- Foot of a mixer tap. It keeps the swivel spout on the tap's body from below and passes the mounting load to the worktop.
- Datum: worktop surface, tap axis. The mounting hole is 35 mm, and no splash may enter it.
- Body: male M34 x 1 thread up to height 3; from 3 to 5 a 32.5 mm groove with a 32 x 1.5 O-ring to seal on; at 5 a shoulder out to 37.1 mm that the ring must seat against.
- Spout: its plastic bearing ring, 38 to 43 mm in diameter, turns on the top face at height 5.
- Clamping load 1.5 kN. Must not unscrew under 5.8 N m.
- Visible, wiped with household cleaners. At most 60 mm across.
- Yearly need: 50,000.

Only 3 mm of height is left for the thread, so the fine M34 x 1 gives about three turns. They hold the spout up and the ring against its shoulder; the clamping load goes through the shoulder. The ring is turned from C360 brass tube, which cuts cleanly, and is chromed.

Above the thread a 34.9 mm bore squeezes the body's O-ring by 20%, with a 30 degree lead-in so that it is not cut. Underneath, a groove 1.6 mm deep holds a 42 x 2 O-ring, also squeezed 20%, outside the edge of the mounting hole. Its 42.5 mm inner wall stretches the O-ring slightly, so it stays put while the tap is handled.

Four 2.5 mm holes between thread and groove take a pin spanner for 15 N m, and the worktop hides them. The outside is 49.5 mm, with a 1.5 mm round on the top edge.

The part in FreeCAD (millimetres):

```python
"""Base ring."""

from math import radians, tan

import FreeCAD as App
import Part
from FreeCAD import Vector

EDGE = 0.3  # broken edges
RING_D, RING_H, RING_ROUND = 49.5, 5, 1.5
FOOT_THREAD = 34
FOOT_SEAL_BORE = 34.9
FOOT_SEAL_LEAD = 0.5
BASE_GROOVE_D, BASE_GROOVE_W, BASE_GROOVE_H = 42.5, 2.5, 1.6  # the O-ring clings in its groove
PIN_HOLES, PIN_HOLE_D, PIN_HOLE_L, PIN_CIRCLE = 4, 2.5, 2.5, 38.2  # for a face pin spanner
LEAD_IN = 30  # slope of the seal bore's lead-in, from the axis
FOOT_RELIEF_W = 2

ring = Part.makeCylinder(RING_D / 2, RING_H)
ring = ring.makeFillet(RING_ROUND, [e for e in ring.Edges if e.BoundBox.ZMin > RING_H - 0.01])
ring = ring.makeChamfer(EDGE, [e for e in ring.Edges if e.BoundBox.ZMax < 0.01])

# thread, and the bore that seals on the body's O-ring
ring = ring.cut(Part.makeCylinder(FOOT_THREAD / 2, RING_H))
ring = ring.cut(
    Part.makeCylinder(FOOT_SEAL_BORE / 2, FOOT_RELIEF_W, Vector(0, 0, RING_H - FOOT_RELIEF_W))
)
ring = ring.cut(
    Part.makeCone(
        FOOT_SEAL_BORE / 2,
        FOOT_SEAL_BORE / 2 + FOOT_SEAL_LEAD * tan(radians(LEAD_IN)),
        FOOT_SEAL_LEAD,
        Vector(0, 0, RING_H - FOOT_SEAL_LEAD),
    )
)

pin_hole = Part.makeCylinder(PIN_HOLE_D / 2, PIN_HOLE_L, Vector(PIN_CIRCLE / 2, 0, 0))
for i in range(PIN_HOLES):
    ring = ring.cut(pin_hole.rotated(Vector(0, 0, 0), Vector(0, 0, 1), i * 360 / PIN_HOLES))

# groove for the O-ring that seals on the worktop
groove = Part.makeCylinder(BASE_GROOVE_D / 2 + BASE_GROOVE_W, BASE_GROOVE_H)
groove = groove.cut(Part.makeCylinder(BASE_GROOVE_D / 2, BASE_GROOVE_H))
ring = ring.cut(groove)

result = ring
Part.show(result)
```
